In a sandwich maker, an egg cooks in a ring on a movable floor, which is then swung aside to drop the egg. Design that floor. Datum: the ring's axis, y front, z = 0 at the floor's mid-height.

- The ring above has a 96 mm bore and 103 mm outside diameter; its rim rests on the floor at z = 1.25. Gaps over 0.2 mm leak egg.
- Below, a second ring of the same diameters carries the floor at z = -1.25.
- A groove at the ring's left rear takes the floor's edge: 51.6 mm radius, z = -1.75 to 1.25.
- Pivot: upright 5.9 mm shoulder at (58, 4), with 3.1 mm between ear and head, of which a spring washer takes 0.6 mm.
- The floor swings clockwise, seen from above, and must clear the bore. A 6 mm stop post stands at (57.9, -8.3).
- A handle at 176° from x starts at radius 52.8. Its pocket is 13.4 mm wide and 2.5 mm high, with 5 mm pegs at radii 60 and 70.
- The hand may push 15 N, 130 mm from the pivot, against the stop.
- Up to 200 °C, food contact.
- 100,000 a year.

The 3.1 mm shoulder less the washer's 0.6 mm leaves 2.5 mm, and the plate has that thickness throughout. It is die-cast aluminium A380 with a PTFE coat. Rolled sheet would be simpler, but the coating oven would soften it.

The disc has a 51.5 mm radius, so it covers the ring's rim and enters the groove with 0.1 mm to spare. To clear the bore it must swing at least 118°. A nose on the pivot ear meets the post at 120°, which leaves the disc's edge 1.2 mm outside the bore.

At the stop, 15 N at 130 mm becomes 15 × 130 / 10 = 195 N on the nose. Where the flanks of the 8 mm wide nose leave the ear, 4.3 mm from the contact, that is 195 × 4.3 / (2.5 × 8² / 6) = 31 MPa.

A 13 mm wide tab with one hole takes the handle's inner peg and ends at radius 64.5, short of the outer one. A flat on the front edge is where the gate is trimmed. Flatness as cast must be checked on samples.

CAD program (FreeCAD, mm):

```python
"""Egg plate."""

from math import cos, hypot, radians, sin, tan

import FreeCAD as App
import Part
from FreeCAD import Vector

EGG_T = 2.5
RING_R = 51.5
BORE_R = 48
EGG_PIVOT = (58, 4)
EAR_R = 7
SHOULDER_D = 5.9
NOSE_ANGLE = 65
NOSE_L = 11
NOSE_W = 8
GATE_Y = RING_R - 0.5  # flat on the egg plate's edge, where its gate is trimmed
EGG_HANDLE_ANGLE = 176
EGG_TAB_W = 13
EGG_TAB_Y = 64.5
EGG_HOLES = ((0, 60), (0, 70))
PEG_HOLE = 5.2


def polar(r, angle, about=(0, 0)):
    return about[0] + r * cos(radians(angle)), about[1] + r * sin(radians(angle))


def slope(angle):
    return tan(radians(angle))


def drafted(outline, z0, z1, draft):
    """An outline at z0, drawn to z1 and narrowing on the way."""
    end = outline.makeOffset2D(-abs(z1 - z0) * slope(draft), join=2).Wires[0]
    return Part.makeLoft([outline, end.translated(Vector(0, 0, z1 - z0))], True, True)


def peg(d, z0, z1, at, draft=1.5):
    """A round boss or core pin, d across at its free end z1."""
    root = d / 2 + abs(z1 - z0) * slope(draft)
    return Part.makeCone(
        root, d / 2, abs(z1 - z0), Vector(at[0], at[1], z0), Vector(0, 0, z1 - z0)
    )


def pad(width, y0, y1):
    return Part.makeBox(width, y1 - y0, EGG_T, Vector(-width / 2, y0, -EGG_T / 2))


def slot(start, end, r):
    """A round-ended bar between two centres."""
    a = Vector(start[0], start[1], -EGG_T / 2)
    b = Vector(end[0], end[1], -EGG_T / 2)
    along = (b - a).normalize() * r
    side = Vector(-along.y, along.x, 0)
    wire = Part.Wire(
        [
            Part.LineSegment(a - side, b - side).toShape(),
            Part.Arc(b - side, b + along, b + side).toShape(),
            Part.LineSegment(b + side, a + side).toShape(),
            Part.Arc(a + side, a - along, a - side).toShape(),
        ]
    )
    return Part.Face(wire).extrude(Vector(0, 0, EGG_T))


def upright_edges(shape):
    return [e for e in shape.Edges if e.BoundBox.ZLength > EGG_T / 2]


def make_egg_plate():
    tab = pad(EGG_TAB_W, BORE_R - 5, EGG_TAB_Y)
    tab = tab.makeFillet(2, upright_edges(tab))
    tab = tab.rotated(Vector(0, 0, 0), Vector(0, 0, 1), EGG_HANDLE_ANGLE - 90)

    # ear and stop nose
    ear = slot((EGG_PIVOT[0] - 20, EGG_PIVOT[1]), EGG_PIVOT, EAR_R)
    nose = slot(EGG_PIVOT, polar(NOSE_L, NOSE_ANGLE, EGG_PIVOT), NOSE_W / 2)

    disc = Part.makeCylinder(RING_R, EGG_T, Vector(0, 0, -EGG_T / 2))
    blank = disc.multiFuse([tab, ear, nose]).removeSplitter()
    corners = [
        e
        for e in upright_edges(blank)
        if abs(hypot(e.CenterOfMass.x, e.CenterOfMass.y) - RING_R) < 0.01
    ]
    blank = blank.makeFillet(1.25, corners).cut(pad(30, GATE_Y, RING_R + 1))
    outline = max(blank.Faces, key=lambda f: f.CenterOfMass.z).OuterWire

    hole = polar(EGG_HOLES[0][1], EGG_HANDLE_ANGLE)
    return (
        drafted(outline, EGG_T / 2, -EGG_T / 2, 3)
        .cut(peg(SHOULDER_D + 0.2, -EGG_T / 2, EGG_T / 2, EGG_PIVOT))
        .cut(peg(PEG_HOLE, -EGG_T / 2, EGG_T / 2, hole))
    )


result = make_egg_plate()
Part.show(result)
```
